Forty-eight of these sheets form the 24 mm long stator of a two-phase stepping motor. At 10,000 motors, that is 480,000 a year.

- Rotor: 46 mm across, 50 teeth, 0.1 mm of air a side. A full step is 1.8°, and flux alternates at up to 2,500 Hz.
- Housing: 81 mm bore; the stack is bonded in, and its own bore is then honed to 46.2 mm.
- Eight coils, needle-wound from the bore. Each side of a coil is 5.2 mm radially by 3.6 mm thick, over 1.5 mm of insulation and play.
- Four 3.5 mm screws pass through at radius 36.5 mm, at 0°, 90°, 180° and 270°. They must not favour either phase.
- A 2.5 mm dowel at radius 37.4 mm, 45°, and a 2.8 mm peg at the same radius, −135°, fix its position.

Forty-eight sheets in 24 mm are 0.5 mm thick. M400-50A is a silicon steel, which limits eddy currents, and 480,000 a year pays for a progressive carbide die.

Eight poles stand 45° apart, 6.25 rotor pitches, so each falls a quarter pitch behind the last and gives the 1.8° step. A pole has five teeth at the rotor's 7.2° pitch. They are 0.4 of the pitch wide, between grooves 1.2 mm deep, twelve times the air gap.

The bore is punched at 46.1 mm, which leaves the hone 0.05 mm of stock a side. A sheet punched at the finished 46.2 mm would leave it nothing to remove: taking the same 0.05 mm to clean up the stack would widen the air gap from 0.1 to 0.15 mm. The grooves' floors are set from the honed bore, so the grooves are 1.25 mm deep as punched and 1.2 mm once honed.

The necks are 7 mm wide. From shoe to yoke the slot measures 8.7 mm, which takes the coil and its insulation.

The screws pass over the slots, each between a pole of one phase and a pole of the other. The yoke swells inward there, leaving 1.5 mm of iron inside each 4 mm hole. All eight slots have this swelling, so both phases see the same iron.

The part in CadQuery (millimetres):

```python
"""Stator lamination. A slot lies along +X. Five teeth a pole, at the rotor's pitch."""

import math
import cadquery as cq

EDGE = 0.4
TIES, TIE_R = 4, 36.5
TIE_ANGLE = -30  # from the motor's cable to the sheet's +X, seen from the motor's front; the sheet is drawn from the rear
DOWEL_R, DOWEL_ANGLE = 37.4, -75  # from the cable
STACK_BORE = 81  # in the sleeve
BOND_PLAY = 0.06
LAM_T = 0.5
LAM_D = STACK_BORE - BOND_PLAY
LAM_HOLE, LAM_DOWEL_HOLE, LAM_PEG_HOLE = 4, 2.6, 3
POLES, POLE_TEETH = 8, 5
AIR_GAP = 0.1  # between the honed bore and the ground rotor
HONE_STOCK = 0.05  # a side, left in the punched bore
NECK_W = 7
SHOE_BACK = 25.8  # from the axis
YOKE_IN = 34.5  # from the axis
NOSE_R, NOSE_ANGLE = 3.5, 40  # the yoke swells into every slot, so the tie screws pass between the phases and load both alike
SLOT_R, YOKE_R, SHOE_R = 0.8, 1.2, 0.5
TOOTH_SHARE = 0.4  # of the pitch
GROOVE_DEPTH = 1.2  # from the honed bore
KEY_PEG_ANGLE = 105
ROTOR_D = 46  # 680 g cm2 with shaft and inner rings
ROTOR_TEETH = 50
TOOTH_ANGLE = 360 / ROTOR_TEETH
POLE_ANGLE = 360 / POLES
BORE_D = ROTOR_D + 2 * AIR_GAP  # honed
SHOE_ANGLE = (POLE_TEETH - 1 + TOOTH_SHARE) * TOOTH_ANGLE / 2
GROOVE_W = (1 - TOOTH_SHARE) * math.pi * BORE_D / ROTOR_TEETH
GROOVE_ANGLES = [(k - (POLE_TEETH - 2) / 2) * TOOTH_ANGLE for k in range(POLE_TEETH - 1)]
GROOVE_END = BORE_D / 2 + GROOVE_DEPTH - GROOVE_W / 2
POLE_ANGLES = [(k + 0.5) * POLE_ANGLE for k in range(POLES)]  # in the stator's frame


def polar(r, angle):
    return r * math.cos(math.radians(angle)), r * math.sin(math.radians(angle))


def turned(point, angle):
    x, y = point
    return polar(math.hypot(x, y), math.degrees(math.atan2(y, x)) + angle)


def in_stator(angle):
    """An angle from the cable, as it lies in the stator's frame."""
    return TIE_ANGLE - angle


def punch(points):
    """A prism through (x, y, corner radius), as thick as the sheet."""
    body = cq.Workplane("XY").polyline([p[:2] for p in points]).close().extrude(LAM_T)
    for x, y, r in points:
        body = body.edges(cq.selectors.NearestToPointSelector((x, y, LAM_T / 2))).fillet(r)
    return body


def slot_side(inset):
    """One side of a winding slot that lies about +X: behind the shoe, up the neck, along the yoke, and over the nose."""
    root, neck = (turned((x, NECK_W / 2 + inset), -POLE_ANGLE / 2) for x in (SHOE_BACK + inset, YOKE_IN - inset))
    apex = TIE_R - (NOSE_R + inset) / math.sin(math.radians(NOSE_ANGLE))
    flank = (YOKE_IN - inset - polar(apex, POLE_ANGLE / 2)[0]) / math.cos(math.radians(NOSE_ANGLE - POLE_ANGLE / 2))
    x, y = polar(flank, -NOSE_ANGLE)
    r = max(SLOT_R - inset, EDGE)
    return [(*root, r), (*neck, r), (apex + x, y, max(YOKE_R - inset, EDGE)), (apex, 0, NOSE_R + inset)]


def mirrored(points):
    """The points, and back along their mirror image about X."""
    return points + [(p[0], -p[1], *p[2:]) for p in reversed(points) if p[1]]


def slot_outline():
    """A winding slot about +X, open into the bore."""
    side = SHOE_ANGLE - POLE_ANGLE / 2
    return mirrored([(*polar(BORE_D / 2 - 2 * GROOVE_DEPTH, side), SHOE_R), (*polar(SHOE_BACK / math.cos(math.radians(SHOE_ANGLE)), side), SHOE_R), *slot_side(0)])


CLOCKING_HOLES = [(LAM_DOWEL_HOLE, polar(DOWEL_R, in_stator(DOWEL_ANGLE))), (LAM_PEG_HOLE, polar(DOWEL_R, in_stator(KEY_PEG_ANGLE)))]

lamination = cq.Workplane("XY").circle(LAM_D / 2).circle(BORE_D / 2 - HONE_STOCK).extrude(LAM_T)

slot = punch(slot_outline())
for k in range(POLES):
    lamination = lamination.cut(slot.rotate((0, 0, 0), (0, 0, 1), k * POLE_ANGLE))

for angle in GROOVE_ANGLES:
    lamination = (
        lamination.polarArray(GROOVE_END - GROOVE_DEPTH, POLE_ANGLES[0] + angle, 360, POLES)
        .slot2D(2 * GROOVE_DEPTH + GROOVE_W, GROOVE_W)
        .cutBlind(LAM_T)
    )

lamination = lamination.polarArray(TIE_R, 0, 360, TIES).circle(LAM_HOLE / 2).cutBlind(LAM_T)
for d, place in CLOCKING_HOLES:
    lamination = lamination.pushPoints([place]).circle(d / 2).cutBlind(LAM_T)

result = lamination
```
